Middle housing of a 0.5 kW servo motor: it holds the stator and joins the end housings. Datum: front joint face and shaft axis; angles seen from the rear.

- Stator: steel, 119.9 ±0.055 across, 17 to 47 mm from datum, fitted from the front. Hold it against 8.8 N m up to 100 °C. It has a clocking slot at 270°, 3.2 wide, 1.5 deep.
- Front bracket: spigot 119.99 h6, 6.5 long, with its own seal.
- Brake housing: joint at 71 mm, bore 120 H6, 6.5 deep, without a seal.
- 3 mm dowels at radius 63.3: 76° front, 104° rear.
- Four M6 bolts pass through on a 136 circle, from 32°.
- Screw heads, 13 across, lie outside on a 145 circle at 45°.
- Power connector at 270°: seat 87.5 from the axis, 47.5 from datum, M3 screws in a 31.75 square. Three phase leads and an earth lead end there.
- Otherwise within 130 square. IP65. 5,000 a year.

The stator must stay tight in a housing that expands more than steel. I bore the seat to 119.72 JS7, which gives 0.107 to 0.253 mm of interference. Aluminium outgrows steel by about 0.0012 mm per kelvin on this diameter, so the loosest pair grips to about 110 °C. At 200 °C the frame is over 0.4 mm wider and the stator drops in, against a shoulder at 47 mm. A pressed pin enters its slot.

Die casting in A380 suits 5,000 a year and forms the connector box with a slide. The outside has 0.5° of draft. Recessed corners clear the screw heads, and cores from both ends make the bolt passages and save metal.

The rear spigot is 119.99 mm, with a groove to 117.7 that squeezes a 1.5 mm O-ring by 23%. In the box, three 4.5 mm holes take lead grommets, and the earth screw has a raised boss with a milled seat, so that it meets bare metal.

CAD program (build123d, mm):

```python
"""Frame. z runs rearward along the shaft axis; the front joint face, the brief's datum, lies at z = 13."""

from math import cos, radians, sin, sqrt, tan
from build123d import *

FRAME_FRONT = 13
FRAME_REAR = 84
HOUSING_REAR = 115.5
SQUARE = 130
LOBES_W = 87
LOBE_R = 5
RECESS_R = 7.5
TIE_PCD = 136
TIE_ANGLE = 32
SPARE_ANGLE = 90 - TIE_ANGLE
FRAME_DRAFT = 0.5
DRAFT = 1
STOCK = 0.5  # machining stock on the castings
LEAD_IN = 0.5
BLEND = 0.8  # inside corners of castings and mouldings
BORE_D = 120
SPIGOT_D = BORE_D - 0.01  # h6 in H6: 0.01 to 0.054 of play
SPIGOT_L = 6.5
SPIGOT_INNER_R = 57.6
GROOVE_D = 117.7
GROOVE_W = 2.1
GROOVE_FROM = 2  # from the joint face
DOWEL_R = 63.3
DOWEL_ANGLE = 76
DOWEL_D = 3
DOWEL_DEEP = 5
DOWEL_TIGHT_HOLE = (DOWEL_D - 0.02, DOWEL_DEEP)
REAM_DRILL = (2.8, 0.6)  # diameter, and how much deeper than the reamer
LOBE_CORE = (9, 5)  # lightening cores at the bolt and beside it
LOBE_SIDE = (64.5, 20.5)  # radius, angle
POWER_Z = 60.5
POWER_PAD = 87.5
POWER_BOX = (51, 43, 42, 42.5)  # width and length at the root, then at the pad
POWER_POCKET = (36.6, 25.4)  # length and width of its two arms
POWER_FLOOR = 62.2
EARTH_Z = 48
EARTH_SEAT = 71  # milled, and kept free of paint
EARTH_SEAT_W = 10
EARTH_BOSS = (22, 9.4, 48)  # length, width, station
STATOR_PIN = (12, 55.5)  # length and station of the pin that clocks the stator
GROMMET = (2, 4.5, 6.5, 4.5, 1.5)  # bore, hole, flange, wall, lip
PHASE_LEAD_Z = 74.3
PHASE_LEAD_HOLES = [(-7, 0), (0, 0), (7, 0)]
SHELL_22 = dict(flange=41.3, thick=3.6, pitch=31.75, thread=34.9, tpi=18, length=19.1, body=31.8, body_l=11.5, opening=35)
SHEET = 0.5
SHEETS = 60
STACK_L = SHEET * SHEETS
STACK_FRONT = 30
STACK_REAR = STACK_FRONT + STACK_L
STATOR_D = 119.9
SHRINK_FIT = 0.18  # the loosest pair grips until the frame is at 110 C
PITCH = {3: 0.5, 4: 0.7, 6: 1.0, 8: 1.25}
POINT = tan(radians(20))  # cone of a 140 degree drill
TAP_EARTH = (4, 7.8, 8.9)
TAP_PAD = (3, 7.2, 8)


def polar(r, angle):
    return r * cos(radians(angle)), r * sin(radians(angle))


def circle_of(d, count, start):
    return [polar(d / 2, start + 360 * k / count) for k in range(count)]


def beside_bolts(r, angle):
    """Eight places, mirrored about the diagonals."""
    return circle_of(2 * r, 4, angle) + circle_of(2 * r, 4, 90 - angle)


def square_of(pitch):
    return [(a * pitch / 2, b * pitch / 2) for a, b in ((1, 1), (-1, 1), (-1, -1), (1, -1))]


def section(points):
    """A half section through the axis, from (radius, z) corners."""
    with BuildSketch(Plane.XZ) as sketch:
        Polygon(*points, align=None)
    return sketch.sketch


def inside_of(profile):
    """The room inside a bored profile."""
    return section([(0, profile[0][1]), *profile, (0, profile[-1][1])])


def outside_of(profile, z):
    """The metal outside a turned profile, as far as the plane z."""
    return section([*profile, (SQUARE, profile[-1][1]), (SQUARE, z), (profile[0][0], z)])


def ring_section(inner_d, outer_d, z0, z1):
    return section([(inner_d / 2, z0), (outer_d / 2, z0), (outer_d / 2, z1), (inner_d / 2, z1)])


def facing_rear(z):
    return Plane.XY.offset(z)


def facing_front(z):
    return Plane(origin=(0, 0, z), x_dir=(1, 0, 0), z_dir=(0, 0, -1))


def facing_down(distance, z):
    """A pad that faces -y; its y runs along the motor."""
    return Plane(origin=(0, -distance, z), x_dir=(1, 0, 0), z_dir=(0, -1, 0))


def on_front(z, points):
    return [Pos(x, y, 0) * facing_front(z).location for x, y in points]


def on_rear(z, points):
    return [Pos(x, y, z) for x, y in points]


def on_pad(distance, z, points):
    return [facing_down(distance, z).location * Pos(x, y) for x, y in points]


def hole_tool(profile):
    """A hole below z = 0, from (radius, depth) corners."""
    with BuildPart() as hole:
        revolve(inside_of([(r, -depth) for r, depth in profile]), Axis.Z)
    return hole.part


def drilled(d, depth):
    return hole_tool([(d / 2, 0), (d / 2, depth)])


def tapped(d, tap_depth, drill_depth):
    core = (d - PITCH[d]) / 2
    return hole_tool([(d / 2, 0), (d / 2, tap_depth), (core, tap_depth), (core, drill_depth), (0.01, drill_depth + core * POINT)])


def reamed(d, depth):
    return hole_tool([(d / 2, 0), (d / 2, depth), (REAM_DRILL[0] / 2, depth), (REAM_DRILL[0] / 2, depth + REAM_DRILL[1])])


def cut(tool, places):
    with Locations(*places):
        add(tool, mode=Mode.SUBTRACT)


def inside_corners(part):
    """The sharp edges at which two faces meet in a hollow angle."""
    faces_at, corners = {}, ShapeList()
    for face in part.faces():
        for edge in face.edges():
            faces_at.setdefault(edge, []).append(face)
    for edge, faces in faces_at.items():
        a, b = faces[0].normal_at(edge @ 0.5), faces[-1].normal_at(edge @ 0.5)
        if a.dot(b) < 0.6 and a.cross(b).dot(edge % 0.5) < 0:
            corners.append(edge)
    return corners


TIE_HOLES = circle_of(TIE_PCD, 4, TIE_ANGLE)
SPARE_HOLES = circle_of(TIE_PCD, 4, SPARE_ANGLE)
LOBE_SIDES = beside_bolts(*LOBE_SIDE)
DOWEL_HOLE = [polar(DOWEL_R, DOWEL_ANGLE)]
MIDDLE_DOWEL_HOLE = [polar(DOWEL_R, 180 - DOWEL_ANGLE)]
DOWEL_TIGHT = reamed(*DOWEL_TIGHT_HOLE)


def body_outline(plane):
    """Square with recessed corners, which leave the mounting bolts free."""
    with BuildSketch(plane) as outline:
        RectangleRounded(SQUARE, LOBES_W, LOBE_R)
        RectangleRounded(LOBES_W, SQUARE, LOBE_R)
        fillet([v for v in outline.vertices() if abs(abs(v.X) - abs(v.Y)) < 0.1], RECESS_R)
    return outline.sketch


def lobe_cores(plane):
    """Pear-shaped cores round the bolts in all eight lobes"""
    large, small = LOBE_CORE[0] / 2, LOBE_CORE[1] / 2
    with BuildSketch(plane) as sketch:
        for bolt, side in zip(TIE_HOLES + SPARE_HOLES, LOBE_SIDES):
            a, b = Vector(bolt), Vector(side)
            along = (b - a).normalized()
            lean = (large - small) / (b - a).length
            left, right = (along * lean + Vector(-along.Y, along.X) * way * sqrt(1 - lean ** 2) for way in (1, -1))
            with BuildLine():
                ThreePointArc(a + left * large, a - along * large, a + right * large)
                Line(a + right * large, b + right * small)
                ThreePointArc(b + right * small, b + along * small, b + left * small)
                Line(b + left * small, a + left * large)
            make_face()
    return sketch.sketch


def connector_box(sizes, pad, z):
    """Sections of a tapered box, from inside the wall to the pad's stock."""
    root_w, root_l, pad_w, pad_l = sizes
    sections = []
    for distance in (SQUARE / 2 - 2, pad + STOCK):
        share = (distance - SQUARE / 2) / (pad - SQUARE / 2)
        with BuildSketch(facing_down(distance, z)) as sketch:
            RectangleRounded(root_w + (pad_w - root_w) * share, root_l + (pad_l - root_l) * share, 1.5)
        sections.append(sketch.sketch)
    return sections


def spigot(face, way):
    """Turned profile of a housing spigot that stands on the joint face."""
    end = face + way * SPIGOT_L
    return [(SPIGOT_D / 2 - LEAD_IN, end), (SPIGOT_D / 2, end - way * LEAD_IN), (SPIGOT_D / 2, face)]


def spigot_groove(face, way):
    return sorted((face + way * GROOVE_FROM, face + way * (GROOVE_FROM + GROOVE_W)))


def recess(face, way, depth, d=BORE_D, lead_in=1):
    """Bored profile of a seat, from its mouth inward."""
    return [(d / 2 + lead_in / 2, face), (d / 2, face + way * lead_in), (d / 2, face + way * depth)]


FRAME_LIP = FRAME_REAR - 2  # inner flange under the rear spigot
FRAME_CORE = [(BORE_D / 2 - 0.3, FRAME_FRONT - STOCK), (BORE_D / 2 - 1.1, STACK_REAR - STOCK), (BORE_D / 2 - 1.6, STACK_REAR - STOCK),
              (BORE_D / 2 - 1.9, FRAME_LIP), (SPIGOT_INNER_R - 0.2, FRAME_REAR)]
STATOR_SEAT_D = STATOR_D - SHRINK_FIT
STATOR_SEAT = [*recess(FRAME_FRONT, 1, STACK_FRONT - 2 - FRAME_FRONT), (STATOR_SEAT_D / 2, STACK_FRONT - 1), (STATOR_SEAT_D / 2, STACK_REAR)]
FRAME_MIDDLE = (FRAME_FRONT + FRAME_REAR) / 2
STATOR_PIN_HOLE = (DOWEL_TIGHT_HOLE[0], STATOR_PIN[0])
LEAD_HOLE = (GROMMET[1], GROMMET[3] + 1)


def power_pocket():
    """Room in the power box, with a boss for the earth screw and the stator pin"""
    with BuildPart() as room:
        with BuildSketch(facing_down(POWER_PAD + STOCK, POWER_Z)) as arms:
            Rectangle(*POWER_POCKET)
            Rectangle(*POWER_POCKET, rotation=90)
            fillet(arms.vertices(), 1.5)
        extrude(amount=-(POWER_PAD + STOCK - POWER_FLOOR), taper=DRAFT)
        with BuildSketch(facing_down(POWER_FLOOR, EARTH_BOSS[2])):
            SlotOverall(*EARTH_BOSS[:2], rotation=90)
        extrude(amount=EARTH_SEAT + STOCK - POWER_FLOOR, taper=3, mode=Mode.SUBTRACT)
        fillet(room.faces().sort_by(Axis.Y)[-1].edges(), 0.6)
    return room.part


def frame_casting():
    spigot_r = BORE_D / 2 + STOCK
    with BuildPart() as part:
        extrude(body_outline(facing_rear(FRAME_FRONT - STOCK)), amount=FRAME_REAR - FRAME_FRONT + 2 * STOCK, taper=FRAME_DRAFT)
        loft(connector_box(POWER_BOX, POWER_PAD, POWER_Z), ruled=True)
        revolve(inside_of([(spigot_r + 0.2, FRAME_REAR + STOCK), (spigot_r, FRAME_REAR + SPIGOT_L)]), Axis.Z)
        fillet(inside_corners(part.part), BLEND)
        revolve(inside_of([*FRAME_CORE, (SPIGOT_INNER_R, FRAME_REAR + SPIGOT_L)]), Axis.Z, mode=Mode.SUBTRACT)
        add(power_pocket(), mode=Mode.SUBTRACT)
        for z in (FRAME_FRONT - STOCK, FRAME_REAR + STOCK):
            extrude(lobe_cores(facing_rear(z)), amount=abs(FRAME_MIDDLE - z), dir=(0, 0, FRAME_MIDDLE - z), taper=DRAFT, mode=Mode.SUBTRACT)
    return part.part


def pad_stock(distance, z):
    with BuildSketch(facing_down(distance, z)) as sketch:
        Rectangle(60, 60)
    return sketch.sketch


with BuildPart() as part:
    add(frame_casting())
    split(bisect_by=facing_rear(FRAME_FRONT))
    revolve(inside_of(STATOR_SEAT), Axis.Z, mode=Mode.SUBTRACT)
    revolve(outside_of(spigot(FRAME_REAR, 1), HOUSING_REAR), Axis.Z, mode=Mode.SUBTRACT)
    revolve(ring_section(GROOVE_D, SQUARE, *spigot_groove(FRAME_REAR, 1)), Axis.Z, mode=Mode.SUBTRACT)
    extrude(pad_stock(POWER_PAD, POWER_Z), amount=2, mode=Mode.SUBTRACT)
    cut(tapped(*TAP_PAD), on_pad(POWER_PAD, POWER_Z, square_of(SHELL_22["pitch"])))
    with BuildSketch(facing_down(EARTH_SEAT, (EARTH_Z + POWER_Z) / 2)):
        SlotCenterToCenter(POWER_Z - EARTH_Z, EARTH_SEAT_W, rotation=90)
    extrude(amount=2 * STOCK, mode=Mode.SUBTRACT)
    cut(tapped(*TAP_EARTH), on_pad(EARTH_SEAT, EARTH_Z, [(0, 0)]))
    cut(drilled(*STATOR_PIN_HOLE), on_pad(EARTH_SEAT, STATOR_PIN[1], [(0, 0)]))
    cut(drilled(*LEAD_HOLE), on_pad(POWER_FLOOR, PHASE_LEAD_Z, PHASE_LEAD_HOLES))
    cut(DOWEL_TIGHT, on_front(FRAME_FRONT, DOWEL_HOLE) + on_rear(FRAME_REAR, MIDDLE_DOWEL_HOLE))

result = part.part
```
